Design the middle section of a thin servo body; it carries the drive. Datum: output axis, front joint face z = 0, +z toward the spline, x toward the motor.

- Outline 23.5 × 9 mm, x −5.75 to 17.75; rear joint z −6.1
- Gear pins: 1 mm at x 4.5, foot z −1.8; 0.8 mm at x 8.85, foot −0.8; 0.8 mm at x 13.2, foot 1.35; their gears' hubs start at z −0.3, 0.15 and 2.25
- Lowest wheels: 7.1 mm on the output axis, rear face z −0.15; 5.5 mm, nylon, at x 8.85, its rim reaching back to z 0; between them the pinion at x 4.5, 2.95 mm across, from z −0.3
- Output bearing 4 × 1.2 mm, rear face z −2.8
- Motor 7 mm at x 12.3, front face z −1.2, with a nose 2.5 mm across and 0.8 mm high; its 2 mm pinion ends at z 0.9
- Output lug: 1.2 mm wide, 3.4 mm reach, down to z −1.25; stop it 65° either side of −x against 0.166 N·m
- Sensor 6.35 mm square on the output axis, front z −3.3
- Board 11 × 7.15 mm, centre x 2.4, front z −6.9, 1 mm holes at x 6.6, y ±2.35
- Four 1 mm screws pass at x −4.7 and 16.7, y ±3.1
- Front section: open inside from x −4.75 to 16.75, 7 mm wide, but for 2.75 mm bosses round the screws
- Rear section: recess for the board 11.2 × 7.35 mm, centre x 2.4

Yearly need: 30,000.

The gear centres depend on this part, so one mould half forms the deck's front with every pin seat and the bearing's. The motor's seat opens to the rear and falls to the other half. The halves must therefore register within 0.02 mm, which alters the first mesh's 0.045 mm of play by 0.015 mm. I mould it in PA6-GF30; 30,000 a year carries the tool.

The third pin stands only 0.9 mm from the motor's axis, right over its pinion. A hood therefore bridges the pinion: its roof runs from z 1.05 to 2.0 and leaves 0.3 mm under the pin's foot.

Pin seats are 0.01 mm tight and the bearing's seat 0.03 mm. Under the output and the first pin the deck goes down to z −2.4, and elsewhere to −1.2, where the motor's face rests. A boss round the output's bearing reaches on to −3.3.

The lug runs in a track whose end walls lie flat against it at 65°. At stall it presses with 58 N on about 1 mm², or 60 MPa.

The motor's bore is 7.15 mm at its mouth and tapers with the draft, which leaves room for glue. Behind, 0.8 mm lips carry the board, and two 1.04 mm pegs grip its holes.

CAD program (CadQuery, mm):

```python
"""Middle case."""

import math
import cadquery as cq

LENGTH, THICK, CORNER = 23.5, 9, 0.5
CASE_X = 6  # middle of the case
SEAM_Z = -6.1
SEAM_BREAK = 0.08
DRAFT = 0.6
SCREW_FROM_END, SCREW_FROM_FACE = 1.05, 1.4
SCREW_HOLE = 1.1
SCREW_BOSS_D = 2.75
SCREWS = [(CASE_X + i * (LENGTH / 2 - SCREW_FROM_END), j * (THICK / 2 - SCREW_FROM_FACE)) for i in (-1, 1) for j in (-1, 1)]
MESHES = [(0.15, 11, 35), (0.3, 7, 22), (0.3, 7, 22), (0.3, 7, 22), (0.3, 7, 23)]
SHIFTS = [0.2, 0.6, 0.6, 0.6, 0.6]  # pinions are shifted out, clear of undercut, and wheels in; the first the least, which leaves the nylon wheel stout teeth
PINION_ADDENDA, WHEEL_ADDENDA = [1.1, 0.82, 0.82, 0.82, 0.82], [0.9, 1, 1, 1, 0.95]
CENTRES = [module * (pinion + wheel) / 2 for module, pinion, wheel in MESHES]
PINION_R = [module * (pinion / 2 + addendum + shift) for (module, pinion, _), addendum, shift in zip(MESHES, PINION_ADDENDA, SHIFTS)]
WHEEL_R = [module * (wheel / 2 + addendum - shift) for (module, _, wheel), addendum, shift in zip(MESHES, WHEEL_ADDENDA, SHIFTS)]
A_X = CENTRES[4]  # pin of the fourth gear
B_X = A_X + CENTRES[3]  # pin of the first and third gears
C_X = B_X + CENTRES[2]  # pin of the second gear
MOTOR_X = B_X + CENTRES[0]
GEARS = [(B_X, 0.15, 2.9, 0.8), (C_X, 2.25, 6.25, 0.6), (B_X, 6.15, 3.2, 1), (A_X, 4.7, -0.3, 1.4)]
END_PLAY, TIP_ROOM = 0.08, 0.15  # the play is at each end of a gear
PINS = {A_X: 1, B_X: 0.8, C_X: 0.8}  # diameters
PIN_GRIP = 0.01
PIN_LEAD_IN = 0.15
A_PIN_Z, B_PIN_Z, C_PIN_Z = -1.8, -0.8, 1.35  # feet of the pins
DECK_PAD_D = 3.4
THRUST_D = 1.9
WALL, ROOM_R, FLOOR_R, LEAD_IN = 1, 0.3, 0.25, 0.3
CHAMBER_END_X = CASE_X + LENGTH / 2 - WALL
CHAMBER_W = THICK - 2 * WALL
ROOM_W = 6.5  # for sensor and board
DECK_UNDER_Z, STEP_UNDER_Z, STEP_END_X = -1.2, -2.4, 6  # the deck is deeper under the output and the fourth gear
WELL_Z = GEARS[3][2] - END_PLAY
PILOT_T, PILOT_H, PILOT_PLAY = 0.9, 1.2, 0.03
HOOD_D, HOOD_UNDER_Z, HOOD_Z = 4.6, 1.05, 2
TRACK_D, TRACK_Z = 7.2, -1.45  # for the output's lug
LOWER_BOSS_D = 5.8
CORE_OUT_W = 3.2
LIP_L, LIP_H = 2.5, 0.8
RIB_T, RIB_Z = 0.9, -4.6
LUG_W = 1.2
STOP_ANGLE = 65
LOWER_BEARING, LOWER_Z = (2, 4, 1.2), -2.8
BEARING_GRIP = 0.03  # of the moulded seat; the bearing is also captive between its shoulder and the shaft's
MOTOR_NOSE_D = 2.5
MOTOR_BORE = 7.15  # at its mouth
POT_W = 6.35
POT_Z = -3.3
POT_PLAY = 0.1
BOARD_L = 11
BOARD_W = 7.15
BOARD_T = 0.8
BOARD_X = 2.4
BOARD_PLAY = 0.1
BOARD_Z = SEAM_Z - LIP_H - BOARD_T
PEG_X, PEG_Y, PEG_HOLE_D, PEG_GRIP, POST_W = 6.6, 2.35, 1, 0.04, 1.5  # the board is pressed on two pegs
PEGS = [(PEG_X, k * PEG_Y) for k in (-1, 1)]


def polar(radius, degrees):
    return radius * math.cos(math.radians(degrees)), radius * math.sin(math.radians(degrees))


def disc(d, start, end, x=0, y=0, taper=0):
    """A round prism from Z = start to Z = end."""
    return cq.Workplane("XY", origin=(x, y, start)).circle(d / 2).extrude(end - start, taper=taper)


def panel(length, width, radius):
    return cq.Sketch().rect(length, width).vertices().fillet(radius).reset()


def room(end_x, width, inset=0):
    """The inside of a case section as far as end_x, clear of the screw bosses."""
    start_x = CASE_X - LENGTH / 2 + WALL
    return (
        cq.Sketch()
        .push([((start_x + end_x) / 2, 0)])
        .rect(end_x - start_x - 2 * inset, width - 2 * inset)
        .reset()
        .push(SCREWS)
        .circle(SCREW_BOSS_D / 2 + inset, mode="s")
        .reset()
        .clean()
        .vertices()
        .fillet(ROOM_R)
        .reset()
    )


def prism(sketch, start, end, x=0, y=0, taper=0):
    """Extrudes a sketch from Z = start to Z = end; with a taper it narrows on the way."""
    plane = cq.Plane((x, y, start), (1, 0, 0), (0, 0, math.copysign(1, end - start)))
    return cq.Workplane(plane).placeSketch(sketch).extrude(abs(end - start), taper=taper)


def seat(d, x, y, mouth, floor, lead_in=LEAD_IN):
    """A round seat from Z = mouth to Z = floor, with a lead-in."""
    lead_z = mouth + math.copysign(lead_in, floor - mouth)
    return (
        cq.Workplane("XZ", origin=(x, y, 0))
        .polyline([(0, mouth), (d / 2 + lead_in, mouth), (d / 2, lead_z), (d / 2, floor), (0, floor)])
        .close()
        .revolve(360, (0, 0, 0), (0, 1, 0))
    )


case = prism(panel(LENGTH, THICK, CORNER), SEAM_Z, 0, CASE_X, taper=DRAFT)
case = case.faces("|Z").edges().chamfer(SEAM_BREAK)

# A pilot at each end, between the screw bosses, locates the front case
pilots = prism(room(CHAMBER_END_X, CHAMBER_W, PILOT_PLAY), 0, PILOT_H).cut(
    cq.Workplane("XY", origin=(CASE_X, 0, 0)).box(LENGTH - 2 * (WALL + PILOT_T), THICK, 4 * PILOT_H)
)
case = case.union(pilots).faces(">Z").edges().chamfer(PIN_LEAD_IN)

# Hood over the motor pinion, and the well of the lowest gears
case = case.union(disc(HOOD_D, 0, HOOD_Z, MOTOR_X))
well = (
    disc(2 * (WHEEL_R[4] + TIP_ROOM), WELL_Z, HOOD_Z)
    .union(disc(2 * (WHEEL_R[0] + TIP_ROOM), WELL_Z, HOOD_Z, B_X))
    .union(
        cq.Workplane("XY", origin=(B_X / 2, 0, WELL_Z))
        .rect(B_X, 2 * (PINION_R[4] + LEAD_IN))
        .extrude(HOOD_Z - WELL_Z)
    )
)
case = case.cut(well)

# Room for the potentiometer, and the motor's bore
pot_room = prism(room(MOTOR_X, ROOM_W), SEAM_Z, DECK_UNDER_Z, taper=DRAFT).faces(">Z").edges().fillet(FLOOR_R)
core_out = (
    prism(panel(2 * (CHAMBER_END_X - MOTOR_X), CORE_OUT_W, 2 * ROOM_R), SEAM_Z, DECK_UNDER_Z, MOTOR_X, taper=DRAFT)
    .faces(">Z")
    .edges()
    .fillet(FLOOR_R)
)
case = (
    case.cut(pot_room)
    .cut(core_out)
    .cut(disc(MOTOR_BORE, SEAM_Z, DECK_UNDER_Z, MOTOR_X, taper=DRAFT))
    .cut(disc(MOTOR_BORE + 2 * LEAD_IN, SEAM_Z, SEAM_Z + LEAD_IN + 0.1, MOTOR_X, taper=45))
    .cut(seat(MOTOR_NOSE_D + PILOT_PLAY, MOTOR_X, 0, DECK_UNDER_Z, HOOD_UNDER_Z))
)
step_start_x = CASE_X - (LENGTH - WALL) / 2
step = prism(panel(STEP_END_X - step_start_x, CHAMBER_W, ROOM_R), DECK_UNDER_Z, STEP_UNDER_Z, (STEP_END_X + step_start_x) / 2)
rib = (
    prism(panel(RIB_T, CHAMBER_W, 0.4), STEP_UNDER_Z, RIB_Z, (POT_W + RIB_T) / 2 + POT_PLAY)
    .faces("<Z")
    .edges()
    .fillet(LEAD_IN)
)
case = case.union(step).union(disc(LOWER_BOSS_D, STEP_UNDER_Z, POT_Z)).union(rib)

# Thrust bosses and the seats of the gear pins
case = (
    case.union(disc(DECK_PAD_D, WELL_Z, GEARS[0][1] - END_PLAY - PIN_LEAD_IN, B_X))
    .union(disc(THRUST_D, WELL_Z, GEARS[0][1] - END_PLAY, B_X))
    .union(disc(THRUST_D, HOOD_Z, GEARS[1][1] - END_PLAY, C_X))
)
for x, gear_z, floor in ((A_X, GEARS[3][2], A_PIN_Z), (B_X, GEARS[0][1], B_PIN_Z), (C_X, GEARS[1][1], C_PIN_Z)):
    case = case.cut(seat(PINS[x] - PIN_GRIP, x, 0, gear_z - END_PLAY, floor, PIN_LEAD_IN))

# Track whose two ends stop the output's lug
apex = LUG_W / 2 / math.sin(math.radians(STOP_ANGLE))
track = (
    cq.Workplane("XY", origin=(apex, 0, TRACK_Z))
    .polyline([(0, 0), polar(THICK, 180 - STOP_ANGLE), (-THICK, 0), polar(THICK, 180 + STOP_ANGLE)])
    .close()
    .extrude(WELL_Z - TRACK_Z)
    .intersect(disc(TRACK_D, TRACK_Z, WELL_Z))
    .union(disc(LOWER_BEARING[1] + 2 * (LEAD_IN + 0.05), TRACK_Z, WELL_Z))
)
case = case.cut(track)

# Seat of the lower bearing; its shoulder touches the outer ring only
case = case.cut(seat(LOWER_BEARING[1] - BEARING_GRIP, 0, 0, TRACK_Z, LOWER_Z))
case = case.cut(disc(LOWER_BEARING[1] - 0.7, LOWER_Z, POT_Z))

# Lips that locate the rear case and carry the board, and two posts with the board's pegs
lip_t = (BOARD_W + BOARD_PLAY - ROOM_W) / 2
lips = (
    cq.Workplane("XY", origin=(BOARD_X, 0, SEAM_Z))
    .rarray(BOARD_L - LIP_L - ROOM_R, ROOM_W + lip_t, 2, 2)
    .placeSketch(panel(LIP_L, lip_t, 0.18))
    .extrude(-LIP_H)
)
case = case.union(lips)
post_l = BOARD_W / 2 - PEG_Y + POST_W / 2
for x, y in PEGS:
    post_y = math.copysign((BOARD_W - post_l) / 2, y)
    post = prism(panel(POST_W, post_l, ROOM_R), DECK_UNDER_Z, BOARD_Z + BOARD_T, x, post_y, taper=DRAFT)
    peg = disc(PEG_HOLE_D + PEG_GRIP, BOARD_Z + BOARD_T, BOARD_Z - LEAD_IN, x, y).faces("<Z").edges().chamfer(LEAD_IN)
    case = case.union(post).union(peg)

for x, y in SCREWS:
    case = case.cut(seat(SCREW_HOLE, x, y, 0, SEAM_Z, PIN_LEAD_IN))

result = case
```
